Behind this cover a loop of motor cables winds and unwinds as a robot's shoulder turns. Positions are in mm from the shoulder axis, forward and up.

- It closes a flat cheek whose outline is a belt round three circles: radius 137 at (0, 0), 120 at (-45, -105), 52 at (55, -165).
- Eight M5 threads, 13 deep, at (-59, 112), (67, 108), (127, 6), (110, -106), (70, -204), (-46, -215), (-152, -130), (-124, 28).
- A 1.5 mm rubber gasket lies between, to be squeezed to 1.2. Sealing to IP67.
- The cables stand up to 20 mm out of the cheek, within 100 mm of the axis and from there down to the bracket that they are tied to. That bracket stands 24 mm out, at (-34, -140).
- It may stand out 60 mm at most. Fixtures will knock against it.
- 400 a year; no money for steel moulds.

Without steel moulds, and with knocks to survive, a sand casting in A356 is the plain answer: one pattern, a stiff shell, and a joint face that is milled flat for the gasket.

The rim follows the cheek's outline. From there the shell rises as a rounded cone to a height of 45 mm, with a wall of 5 mm at the rim and the top and about 4 mm on the flank. The slope lets it leave the sand and turns glancing blows aside. It also leaves more than 20 mm of height inside wherever the cables run, and 40 mm at their bracket, 16 more than it stands out.

The eight screws sit low, in open notches cut into the flank, on seats only 8 mm above the joint. An M5 x 20 then reaches 10.8 mm into its thread, and the clamping force acts close to the gasket. Inside, each screw has a boss joined to the rim, so the seal runs unbroken past the hole.

After facing and counterboring, the cover is painted.

The model, in CadQuery:

```python
"""Right shoulder cover."""

import math
import cadquery as cq

CLEAR = {3: 3.4, 4: 4.5, 5: 5.5, 6: 6.6, 8: 9, 10: 11, 12: 13.5, 16: 18}
SINK = {3: 6.5, 4: 7.6, 5: 9.5, 6: 11, 8: 14.5, 10: 17.5}
DRAFT = math.tan(math.radians(1.5))
CHEEK = [(0, 0, 137), (-45, -105, 120), (55, -165, 52)]  # the outline runs round these circles
CHEEK_CROWN = [(0, -5, 57), (-37, -72, 88), (63, -130, 38)]
SHOULDER_COVER_H, COVER_WALL, COVER_SEAT = 45, 5, 8
CHEEK_SCREWS = [(-59, 112), (67, 108), (127, 6), (110, -106), (70, -204), (-46, -215), (-152, -130), (-124, 28)]


def belt_ways(circles):
    """The directions in which the belt's straight runs face, each from one circle to the next."""
    ways = []
    for a, b in zip(circles, circles[1:] + circles[:1]):
        ways.append(math.atan2(b[1] - a[1], b[0] - a[0]) - math.acos((a[2] - b[2]) / math.dist(a[:2], b[:2])))
    return ways


def hull(circles, z, inset=0.0):
    """The outline of a belt round circles (x, y, r), given anticlockwise."""
    ways = belt_ways(circles)
    on = lambda c, t: cq.Vector(c[0] + (c[2] - inset) * math.cos(t), c[1] + (c[2] - inset) * math.sin(t), z)
    edges = []
    for k, c in enumerate(circles):
        start, end = ways[k - 1], ways[k]
        edges.append(cq.Edge.makeThreePointArc(on(c, start), on(c, start + (end - start) % math.tau / 2), on(c, end)))
        edges.append(cq.Edge.makeLine(on(c, end), on(circles[(k + 1) % len(circles)], end)))
    return cq.Wire.assembleEdges(edges)


def way_out(circles, p, beyond):
    """The point that far beyond the belt, by the shortest way out from a point inside it."""
    gap = lambda t: max((x - p[0]) * math.cos(t) + (y - p[1]) * math.sin(t) + r for x, y, r in circles)
    t = min(belt_ways(circles) + [math.atan2(p[1] - y, p[0] - x) for x, y, r in circles], key=gap)
    reach = gap(t) + beyond
    return p[0] + reach * math.cos(t), p[1] + reach * math.sin(t)


def dome(rim, crown, height, curve, wall=0.0):
    """A cover's body on z = 0: it rises from the rim's circles to the crown's through (share of the way in, share of the height)."""
    mix = lambda f: [tuple(a + (b - a) * f for a, b in zip(p, q)) for p, q in zip(rim, crown)]
    sections = [hull(mix(f), (height - wall) * up, wall * (1 - 0.6 * f)) for f, up in curve]
    return cq.Workplane(obj=cq.Solid.makeLoft(sections, False))


CONED = [(0, 0), (0.025, 0.2), (0.12, 0.38), (0.38, 0.6), (0.7, 0.83), (1, 1)]
SCREW_M = 5


def cover_body():
    """The dome, with a notch for each screw."""
    body = dome(CHEEK, CHEEK_CROWN, SHOULDER_COVER_H, CONED)
    for p in CHEEK_SCREWS:
        mouth = way_out(CHEEK, p, 6)
        notch = [
            hull([(*p, 6 + DRAFT * z), (*mouth, 8 + DRAFT * z)], z)
            for z in (COVER_SEAT + 1.5, SHOULDER_COVER_H + 1)
        ]
        body = body.cut(cq.Workplane(obj=cq.Solid.makeLoft(notch, True)))
    return body


def cover_room():
    """The hollow inside, which leaves a post round each screw."""
    post = cq.Solid.makeCone(10.5, 10.5 + DRAFT * SHOULDER_COVER_H, SHOULDER_COVER_H)
    posts = cq.Workplane("XY").pushPoints(CHEEK_SCREWS).eachpoint(lambda loc: post.moved(loc))
    return dome(CHEEK, CHEEK_CROWN, SHOULDER_COVER_H, CONED, COVER_WALL).cut(posts)


result = (
    cover_body()
    .cut(cover_room())
    # screws
    .copyWorkplane(cq.Workplane("XY", origin=(0, 0, SHOULDER_COVER_H)))
    .pushPoints(CHEEK_SCREWS)
    .cboreHole(CLEAR[SCREW_M], SINK[SCREW_M], SHOULDER_COVER_H - COVER_SEAT)
)
```
